Two service sockets stand up through the lid of a drone's electronics bay, and rain must not pass round them. Each socket has a body of 30 x 16 mm with 3 mm corners, on a flange of 34 x 20 mm; the lid's opening is 30.6 x 16.6 mm, and the flange is held 1.35 mm below the lid's underside. The seal sits in that gap, sees no pressure beyond splashing, and is needed 200 times a year.

A seal against splashes needs only light, even contact, so a soft foam ring will do. Foam 2 mm thick closes to the 1.35 mm gap, a squeeze of about a third. That takes up small errors in the flange's height without bending the lid.

The ring matches the flange outside and the body inside, which makes it 2 mm wide. The lid's opening is slightly larger than the body, so about 1.7 mm of that width bears on the lid. The outer corners have a 5 mm radius round the 3 mm inner ones, which keeps the width constant where a narrow seal would leak first.

It is laser-cut from flat sheet, so it needs no die.

CAD program (CadQuery, mm):

```python
"""Socket gasket."""

import cadquery as cq

SERVICE_SIZE = (30, 16)
SERVICE_FLANGE = (34, 20, 2)
SEAL_T = 2


opening = cq.Workplane("XY").rect(*SERVICE_SIZE).extrude(SEAL_T).edges("|Z").fillet(3)

gasket = (
    cq.Workplane("XY")
    .rect(*SERVICE_FLANGE[:2])
    .extrude(SEAL_T)
    .edges("|Z")
    .fillet(5)
    .cut(opening)
)

result = gasket
```
